Housing for the spur gears between a gearmotor and a crawler's wheel axle. Datum: the axle's centre on the leg's inner face, y up the leg, depth measured inboard.

- Axle gear: 38 mm over the teeth. Pinion: 20 mm, at y = 27. Both lie 0.5 to 9.5 mm deep.
- The axle's inner bearing, 12 x 21 x 5, lies 10 to 15 mm deep. A sensor behind the case reads a magnet in the axle's end.
- Gearmotor: 32 mm across, mounted from behind, with a 16 mm pilot 4 mm long and four M3 threads on a 13 mm radius, at 45°.
- The leg has 2.5 mm dowel holes at (±18.5, 35.5) and M3 screws at (±17.5, 16.5) and (±15, 42), which run on into a sealed rear cover.
- Nuts on the leg limit the height to 54 mm above the axle.
- Loads: 384 N between the teeth at peak; 465 N on the bearing from a wheel jammed at the leg drive's peak, besides the gears' share.
- Forty a year, greased inside, wet outside.

What matters most is the 27 mm between the bearing and the motor's pilot, because it sets the gear mesh. The case is therefore milled from a 6061 block, with both seats bored in one set-up. Two dowels then place it on the leg.

It is 16 mm deep: a 10 mm gear room and a 6 mm floor. The floor holds the 5 mm bearing and a 17 mm opening through which the sensor sees the magnet.

The axle gear's room has a 19.6 mm radius, 0.6 mm outside the teeth. The pinion's room is 16.6 mm, far more than the pinion needs, because the motor's screw heads lie there. They reach under the pinion's teeth, which run 0.5 mm above the floor, so the screws are countersunk flush.

The outline is a 23 mm radius round the axle, drawn in to 42 mm of width at the top, 46 mm up. That leaves over 2 mm of wall round the through screws and a flat rear face for the cover's gasket.

The part in OpenSCAD (millimetres):

```openscad
// Gear case.

$fn = 96;

CLEAR = 3.4;  // M3
SUNK = 6.8;  // countersink for ISO 10642, M3
BEARING = [12, 21, 5, 14.9];  // 6801: bore, outside, width, inner ring
SEAT = BEARING[1] - 0.015;  // N7
LEAD = 0.4;  // lead-in chamfers
LEG_END = 23;  // half width
SPUR_MODULE = 1;
PINION_TEETH = 18;
GEAR_TEETH = 36;
MOTOR_Y = SPUR_MODULE * (PINION_TEETH + GEAR_TEETH) / 2;
WHEEL_MOTOR_PILOT = 16;
WHEEL_MOTOR_BOLTS = 13;
CASE_T = 16;
CASE_DEPTH = 10;
CASE_HALF = 21;
CASE_TOP = 46;
CASE_CORNER = 5;
CASE_ROOMS = [19.6, 16.6];  // radii round gear and pinion
CASE_RELIEF = 17;
CASE_BOLTS = [for (side = [-1, 1], p = [[17.5, 16.5], [15, 42]]) [side * p[0], p[1]]];
CASE_DOWELS = [[-18.5, 35.5], [18.5, 35.5]];
DOWEL = 2.5;
eps = 0.01;


// Cutter for a bore under z = 0, with a lead-in at its mouth.
module led_in(d, depth) {
    r = d / 2;
    rotate_extrude()
        polygon([[0, eps], [r + LEAD, eps], [r + LEAD, 0], [r, -LEAD], [r, -depth], [0, -depth]]);
}

module case_outline() {
    hull() {
        circle(LEG_END);
        for (side = [-1, 1])
            translate([side * (CASE_HALF - CASE_CORNER), CASE_TOP - CASE_CORNER])
                circle(CASE_CORNER);
    }
}

module two_rooms(lower, upper) {
    circle(lower);
    translate([0, MOTOR_Y])
        circle(upper);
}

// Through hole with a 90 degree countersink, its mouth at the floor of the rooms.
module motor_bolt() {
    translate([0, 0, -CASE_T - eps])
        cylinder(h = CASE_T - CASE_DEPTH + 2 * eps, d = CLEAR);
    translate([0, 0, -CASE_DEPTH - SUNK / 2])
        cylinder(h = SUNK / 2 + eps, r1 = 0, r2 = SUNK / 2 + eps);
}


difference() {
    translate([0, 0, -CASE_T])
        linear_extrude(CASE_T)
            case_outline();

    translate([0, 0, -CASE_DEPTH])
        linear_extrude(CASE_DEPTH + eps)
            two_rooms(CASE_ROOMS[0], CASE_ROOMS[1]);

    for (p = CASE_BOLTS)
        translate([p[0], p[1], -CASE_T - eps])
            cylinder(h = CASE_T + 2 * eps, d = CLEAR);

    for (p = CASE_DOWELS)
        translate([p[0], p[1], -CASE_T - eps])
            cylinder(h = CASE_T + 2 * eps, r = DOWEL / 2 - 0.01);

    // bearing seat and relief
    translate([0, 0, -CASE_DEPTH])
        led_in(SEAT, BEARING[2]);
    translate([0, 0, -CASE_T - eps])
        cylinder(h = CASE_T - CASE_DEPTH + eps, d = CASE_RELIEF);

    // motor pilot, led in from below, and bolts
    translate([0, MOTOR_Y, -CASE_T])
        rotate([180, 0, 0])
            led_in(WHEEL_MOTOR_PILOT, CASE_T - CASE_DEPTH + eps);
    translate([0, MOTOR_Y, 0])
        for (k = [0:3])
            rotate([0, 0, 45 + 90 * k])
                translate([WHEEL_MOTOR_BOLTS, 0, 0])
                    motor_bolt();
}
```
